A draw latch closes two case lids. This part is fixed to one lid, carries the latch's lever and stops it at both ends of its swing.

Datum: the lid's closing edge and its face, on the latch's centreline.

- Two 3 mm rivets, 6.5 and 17.5 mm back from the edge.
- Lever pin: 2.3 mm diameter, axis 3 mm back and 9 mm up, across the latch.
- The lever is a channel 17.4 mm wide inside and 19 mm outside, reaching 36 mm back. Its top's inner face lies 2.7 mm above the pin's axis.
- Shut, the lever's lower edges must rest 3 mm above the face. Raised, it must lean a little past upright.
- Nothing may pass the closing edge.
- The pull on the pin peaks at about 270 N, toward the edge.
- Bright finish, indoors; 120,000 a year.

Plate, pin supports and both stops can come from one strip, so this is a progressive-die part in 1 mm DC01, tumbled and chromed.

Two ears stand up inside the lever, 16.6 mm over their outsides, which leaves 0.4 mm a side. They are bent at a radius of one thickness. The 32 mm wide plate ends 1.5 mm before the ears begin, so they fold without tearing it.

Each ear takes half of 270 N, 7 mm above its bend. Its foot is 11.6 mm long, with a modulus of 22 mm³, so the stress is 135 × 7 / 22 = 43 MPa.

The shut stop is a raised seat pressed up to 3 mm. Its top is 23 x 11 mm, wider than the 19 mm lever, so both lower edges land on it. For the raised stop, the ears' edges on the closing edge's side lean 12° toward it and pass 2.5 mm from the pin's axis; the lever's top comes to rest on them just past upright.

CAD program (FreeCAD, mm):

```python
"""Latch base."""

import FreeCAD as App
import Part
from FreeCAD import Vector
from math import cos, radians, sin, tan

HOLE = 3.2
SHEET, BEND_R = 1, 1
RIVET_LINE = 6.5  # from the lid's closing edge
BORE_R = 1.2
LEVER_PIN = (-3, 9)
LEVER_TOP = 12.5
LEVER_SEAT = 3
LATCH_W, LATCH_FRONT, LATCH_WAIST, LATCH_R = 32, -41, -15, 5
SEAT_W, SEAT_L, SEAT_R, SEAT_Y = 23, 11, 2, -30.5
EARS_W, EAR_R, EAR_FOOT, EAR_LEAN = 16.6, 2.5, -13.5, 12
EAR_FLAT, EAR_RISE = EARS_W / 2 - SHEET - BEND_R, LEVER_PIN[1] - SHEET - BEND_R
EAR_BACK = LEVER_PIN[0] + EAR_R / cos(radians(EAR_LEAN)) - EAR_RISE * tan(radians(EAR_LEAN))
LATCH_RIVETS = (-RIVET_LINE, -17.5)  # both lie open when the lever is up


def edges_along(shape, axis):
    """The straight edges of a prism that run along an axis."""
    return [e for e in shape.Edges if abs(e.tangentAt(e.FirstParameter).dot(axis)) > 0.999]


def rounded_box(width, length, height, radius, corner):
    box = Part.makeBox(width, length, height, corner)
    return box.makeFillet(radius, edges_along(box, Vector(0, 0, 1)))


def latch_plate():
    tongue = Part.makeBox(2 * EAR_FLAT, EAR_BACK - LATCH_WAIST, SHEET, Vector(-EAR_FLAT, LATCH_WAIST, 0))
    plate = rounded_box(
        LATCH_W, LATCH_WAIST - LATCH_FRONT, SHEET, LATCH_R, Vector(-LATCH_W / 2, LATCH_FRONT, 0)
    ).fuse(tongue)
    for y in LATCH_RIVETS:
        plate = plate.cut(Part.makeCylinder(HOLE / 2, SHEET + 2, Vector(0, y, -1)))
    return plate


def seat(z):
    """A block with 45 degree flanks above z and a straight foot, one sheet deep, below it."""
    rise = LEVER_SEAT - SHEET
    width, length = SEAT_W + 2 * rise, SEAT_L + 2 * rise
    block = rounded_box(
        width, length, SHEET + rise, SEAT_R + rise, Vector(-width / 2, SEAT_Y - length / 2, z - SHEET)
    )
    rim = [e for e in block.Edges if e.CenterOfMass.z > z + rise - 0.01]
    return block.makeChamfer(rise, rim)


def ear_blank():
    """The side view of an ear, with the bore for the lever pin."""
    y, z = LEVER_PIN
    back = [(EAR_BACK, 0), (EAR_BACK, z - EAR_RISE), (EAR_BACK + (EAR_RISE + EAR_R) * tan(radians(EAR_LEAN)), z + EAR_R)]
    outline = [(EAR_FOOT, 0), *back, (y - EAR_R, z + EAR_R), (EAR_FOOT, LEVER_SEAT), (EAR_FOOT, 0)]
    wire = Part.makePolygon([Vector(0, py, pz) for py, pz in outline])
    blank = Part.Face(wire).extrude(Vector(EARS_W, 0, 0))
    top = [e for e in edges_along(blank, Vector(1, 0, 0)) if e.CenterOfMass.z > z + EAR_R - 0.01]
    blank = blank.makeFillet(EAR_R - 0.1, top)
    return blank.cut(Part.makeCylinder(BORE_R, EARS_W + 2, Vector(-1, y, z), Vector(1, 0, 0)))


def bent_strip():
    """The section of an ear: a bend up from the sheet, then a straight wall."""
    bend_z = SHEET + BEND_R
    outer = BEND_R + SHEET
    top = bend_z + LEVER_TOP
    c, s = cos(radians(45)), sin(radians(45))

    def point(x, z):
        return Vector(EAR_FLAT + x, EAR_FOOT, z)

    section = [
        Part.Arc(point(0, 0), point(outer * c, bend_z - outer * s), point(outer, bend_z)),
        Part.LineSegment(point(outer, bend_z), point(outer, top)),
        Part.LineSegment(point(outer, top), point(BEND_R, top)),
        Part.LineSegment(point(BEND_R, top), point(BEND_R, bend_z)),
        Part.Arc(point(BEND_R, bend_z), point(BEND_R * c, bend_z - BEND_R * s), point(0, SHEET)),
        Part.LineSegment(point(0, SHEET), point(0, 0)),
    ]
    wire = Part.Wire([curve.toShape() for curve in section])
    return Part.Face(wire).extrude(Vector(0, -2 * EAR_FOOT, 0))


ear = bent_strip().common(ear_blank())

base = (
    latch_plate()
    # the raised seat that stops the lever
    .fuse(seat(SHEET))
    .cut(seat(0))
    .fuse(ear)
    .fuse(ear.mirror(Vector(0, 0, 0), Vector(1, 0, 0)))
    .removeSplitter()
)

result = base
Part.show(result)
```
